This piece closes the rear end of a square pole, lets it turn in a handle with a click at every quarter turn, and guides a cable out. Datum: the tube's end face. The tube is 12 mm square inside with 1 mm corners and a 1 mm wall. Two opposite sides have 5 mm holes, 24 mm inside the end; the sawn length varies by 0.3 mm.

The handle offers a round bearing 23.7 mm across and 3.7 mm wide, right behind the tube's end. A 5 mm ball, 8.5 mm off the axis, is pushed forward against your rear face with 15 N. The 1.5 mm cable leaves at up to 18.6° to the axis, in any direction as the pole turns; a 6 mm ball on it must pass through. It should last for tens of thousands of pulls.

Thrust from the tube reaches 500 N, and a tug pulls the other way with 100 N. 200,000 a year.

The piece turns against the handle and rubs on a cable, so I mould it in acetal.

A 12 mm plug goes into the tube. Its first 8 mm are 0.06 mm tight, and the rest tapers as a lead-in. The tube's thrust goes straight into a flange, 23.5 × 3.5 mm, that turns in the bearing.

Two fingers, 1.8 mm thick, reach on to the holes with 4 mm round barbs that catch by 0.7 mm. In 5 mm holes they have 0.5 mm to spare each way, so they latch whatever the saw leaves. The tug puts 100/(2 × 4 × 0.7) = 18 MPa on them.

The bore is 7.8 mm, which passes the ball. Over its last 10 mm it flares on a 30 mm radius and ends at 19.5°, just beyond the cable's steepest angle. The flare is round, so turning doesn't change the cable's path. Four notches in the rear face, 0.9 mm deep, take the detent ball. A 0.6 mm flat on the rim keeps the gate's scar off the bearing.

The model, in CadQuery:

```python
"""Index sleeve. A plug that is pressed into the tube's end and latches in its holes"""

from math import radians, sqrt, tan
import cadquery as cq

DRAFT, RIB_DRAFT = 1, 0.6
SLOPE = tan(radians(DRAFT))
PLAY, SNUG, TIGHT = 0.2, 0.1, 0.06  # usual play, that on each side of a seat, and the interference of a moulding on the tube
TUBE_W, TUBE_R = 14, 2
TUBE_X = 79
TUBE_L = 510
TUBE_WALL = 1
COLLAR_X = 532
COLLAR_L = 26
BARB = 0.7
SLEEVE_L, SLEEVE_LAND, SLEEVE_PEG, LATCH_W, LATCH_T = 12, 8, 24, 9.5, 1.8
LATCH_D = 4  # the sleeve's barbs have room in their holes for the scatter of the tube's sawn length
SLEEVE_HOLE, BELL_R, BELL_L = 7.8, 30, 10  # the sleeve's mouth flares, and guides the cable out
FLANGE_D, FLANGE_T, DETENT_R, NOTCHES, NOTCH_DEEP = 23.5, 3.5, 8.5, 4, 0.9
GATE_FLAT = 0.6  # a flat on the flange's rim keeps the gate's scar off the bearing
BALL_D = 5
HANDLE_X = COLLAR_X + COLLAR_L
FLANGE_X = TUBE_X + TUBE_L - HANDLE_X
DETENT_X = FLANGE_X + FLANGE_T + BALL_D / 2 - NOTCH_DEEP

bore, throat, tip = TUBE_W - 2 * TUBE_WALL, SLEEVE_HOLE / 2, -SLEEVE_PEG - LATCH_D / 2 - 1
face = bore / 2 - SNUG

# two fingers with ramped barbs
ramp_x, ramp_h = face - 2 * PLAY, LATCH_D + 2
ramp = (
    cq.Workplane("XZ")
    .polyline([(ramp_x, tip), (ramp_x + ramp_h / 3, tip + ramp_h), (ramp_x + ramp_h / 3, tip)])
    .close()
    .extrude(LATCH_D, both=True)
)
barb = (
    cq.Workplane("YZ", origin=(face - LATCH_T / 2, 0, -SLEEVE_PEG))
    .circle(LATCH_D / 2)
    .extrude(bore / 2 + BARB - (face - LATCH_T / 2))
    .cut(ramp)
)
fingers = (
    cq.Workplane("XY", origin=(face - LATCH_T / 2, 0, -SLEEVE_L))
    .rect(LATCH_T, LATCH_W)
    .extrude(tip + SLEEVE_L, taper=RIB_DRAFT)
    .union(barb)
    .mirror("YZ", union=True)
)

# the plug, with a tapered lead below its land
section = (
    cq.Sketch()
    .rect(bore + TIGHT, bore + TIGHT)
    .vertices()
    .fillet(TUBE_R - TUBE_WALL + TIGHT / 2)
    .reset()
)
land = cq.Workplane("XY").placeSketch(section).extrude(-SLEEVE_LAND)
lead = (
    cq.Workplane("XY", origin=(0, 0, -SLEEVE_LAND))
    .placeSketch(section)
    .extrude(SLEEVE_LAND - SLEEVE_L, taper=1.5 * DRAFT)
)

# the flange, with its gate flat
flat_y = FLANGE_D / 2 - GATE_FLAT
gate = (
    cq.Workplane("YZ")
    .polyline([(flat_y, 0), (FLANGE_D, 0), (FLANGE_D, FLANGE_T), (flat_y - SLOPE * FLANGE_T, FLANGE_T)])
    .close()
    .extrude(FLANGE_D, both=True)
)
flange = (
    cq.Workplane("XY")
    .circle(FLANGE_D / 2)
    .extrude(FLANGE_T)
    .faces(">Z")
    .edges()
    .chamfer(0.5)
    .cut(gate)
)

# the cable's way through, with its bell mouth
bell = (
    cq.Workplane("XZ")
    .moveTo(throat, FLANGE_T - BELL_L)
    .tangentArcPoint(
        (throat + BELL_R - sqrt(BELL_R**2 - BELL_L**2), FLANGE_T), tangent=(0, 1), relative=False
    ) if False else
    cq.Workplane("XZ")
    .moveTo(throat, FLANGE_T - BELL_L)
    .threePointArc(
        (
            throat + BELL_R - sqrt(BELL_R**2 - (BELL_L / 2) ** 2),
            FLANGE_T - BELL_L / 2,
        ),
        (throat + BELL_R - sqrt(BELL_R**2 - BELL_L**2), FLANGE_T),
    )
    .lineTo(0, FLANGE_T)
    .lineTo(0, -SLEEVE_L)
    .lineTo(throat + SNUG, -SLEEVE_L)
    .close()
    .revolve(360, (0, 0, 0), (0, 1, 0))
)
detents = (
    cq.Workplane("XY", origin=(0, 0, DETENT_X - FLANGE_X))
    .polarArray(DETENT_R, 0, 360, NOTCHES)
    .sphere(BALL_D / 2)
)

result = fingers.union(lead).union(land).union(flange).cut(bell).cut(detents)
```
